The front wall of a drill head's welded gear case carries the spindle and two gear shafts. Datum: the spindle's axis, seen from outside.

- Spindle housing: pilot 189.85, eight M16 screws on a 216 circle, the first 22.5 degrees above the horizontal, so that the housing's oil port faces up between two of them.
- Gear shafts, 41.6 right and 195.6 up, and 114.9 left and 228.9 up. Covers: pilot 111.85, six M10 screws on a 129 circle.
- All three pilots carry O-rings and go in from outside. The bores must line up with those of the opposite wall.
- Gears behind it: tip radius 155 on the spindle, 124 on the right-hand shaft.
- It stands on a foot plate 161.5 below the axis, 400 wide. A lid frame 436 wide lies on it, 315 above. Bent side sheets, 12 thick, follow its edges.
- Loads: 140 kN of feed pressing the housing on its face; 23 kN between the spindle's gears.
- Oil inside. The screws are set in locking compound, which also seals threads that go through into the oil. An M20 × 1.5 drain plug, low down.
- 60 a year.

At 60 a year a cast case would need a pattern, so the wall is lasered from 25 mm S355 and welded in. Welding pulls it out of true. Its outer face is therefore ground afterwards, which leaves 24.5, and its bores are ground in line with the opposite wall's.

The thickness suits the threads: M16 gets one and a half diameters. Between the bores at least 46 mm of plate remain.

The bores are 190, 112 and 112. Each begins with a lead-in 2 deep at 20 degrees on the outer side, so the O-rings slip in without being cut.

The outline is 420 wide from 30 above the axis upward. With 12 mm sides that leaves 32 mm beside the right-hand gear. Below, it narrows to 330 at the foot, which leaves 35 mm of foot plate on each side for the weld. The drain thread sits 95 left and 135 below the axis.

The part in FreeCAD (millimetres):

```python
"""Case wall."""

import math
import FreeCAD as App
import Part
from FreeCAD import Vector


def polar(radius, angle, at=(0, 0)):
    return at[0] + radius * math.cos(math.radians(angle)), at[1] + radius * math.sin(math.radians(angle))


def ring(radius, count, start=0, at=(0, 0)):
    return [polar(radius, start + 360 * k / count, at) for k in range(count)]


PLATE = 20  # the usual plate of the frames
THICK_PLATE = 25
SKIM = 0.5  # what is ground off a plate after welding, where its face locates or guides
LEAD_IN, LEAD_IN_ANGLE = 2, 20  # where a bore takes an O-ring, to ISO 3601-2; its edges are stoned round
LEAD_IN_FLARE = 2 * LEAD_IN * math.tan(math.radians(LEAD_IN_ANGLE))  # on the diameter
BEAM_TOP = 2260
LINER_T = 5
CARRIAGE_LOW = BEAM_TOP + LINER_T - SKIM  # between its ground lands
CARRIAGE_TOP = CARRIAGE_LOW + THICK_PLATE - SKIM
SPINDLE_Z = 2470
CASE_HALF = 210
CASE_TOP = 315
CASE_KNEE = 30
CASE_FOOT_HALF = 165
HEAD_FOOT_T, CASE_WALL_T = PLATE - SKIM, THICK_PLATE - SKIM  # foot, outer faces and bores are ground on the welded case, the bores in line
CASE_LOW = CARRIAGE_TOP + HEAD_FOOT_T - SPINDLE_Z
CASE_DRAIN_PLUG = (-95, -135)
PINION_TEETH = 20
WHEEL_TEETH = 60
FAST_MODULE = 4
SLOW_MODULE = 5
LAY_AXIS = polar(SLOW_MODULE * (PINION_TEETH + WHEEL_TEETH) / 2, 78)
INPUT_AXIS = polar(FAST_MODULE * (PINION_TEETH + WHEEL_TEETH) / 2, 168, LAY_AXIS)
COVER_PILOT = 112
HOUSING_PILOT = 190
CASE_BORES = [(HOUSING_PILOT, (0, 0)), (COVER_PILOT, LAY_AXIS), (COVER_PILOT, INPUT_AXIS)]
SHAFT_COVER_SCREWS = ring(64.5, 6)
HOUSING_SCREWS = ring(108, 8, 22.5)


def mirrored(half):
    """An outline that is symmetric about the y axis, from its right half."""
    return [*half, *((-x, y) for x, y in reversed(half) if x)]


def holes(d, points):
    """Cutters for through holes."""
    return [Part.makeCylinder(d / 2, CASE_WALL_T + 2, Vector(x, y, -1)) for x, y in points]


def case_wall(outer, inner, *ports):
    """outer, inner: the z of its faces. The bores have their lead-ins at the outer one."""
    outline = [Vector(x, y, 0) for x, y in mirrored([(CASE_FOOT_HALF, CASE_LOW), (CASE_HALF, CASE_KNEE), (CASE_HALF, CASE_TOP)])]
    wall = Part.Face(Part.makePolygon(outline + outline[:1])).extrude(Vector(0, 0, CASE_WALL_T))
    knees = [
        e for e in wall.Edges
        if abs(abs(e.CenterOfMass.x) - CASE_HALF) < 0.01 and abs(e.CenterOfMass.y - CASE_KNEE) < 0.01
    ]
    wall = wall.makeFillet(24, knees)

    cutters = []
    for d, (x, y) in CASE_BORES:
        bore = Part.makeCylinder(d / 2, abs(outer - inner) - LEAD_IN, Vector(x, y, inner), Vector(0, 0, outer - inner))
        lead_in = Part.makeCone((d + LEAD_IN_FLARE) / 2, d / 2, LEAD_IN, Vector(x, y, outer), Vector(0, 0, inner - outer))
        cutters.append(bore.fuse(lead_in))
    cutters += holes(16, HOUSING_SCREWS)
    cutters += holes(20, ports)
    cutters += holes(10, [(x + u, y + v) for x, y in (LAY_AXIS, INPUT_AXIS) for u, v in SHAFT_COVER_SCREWS])
    return wall.cut(cutters).removeSplitter()


result = case_wall(CASE_WALL_T, 0, CASE_DRAIN_PLUG)
Part.show(result)
```
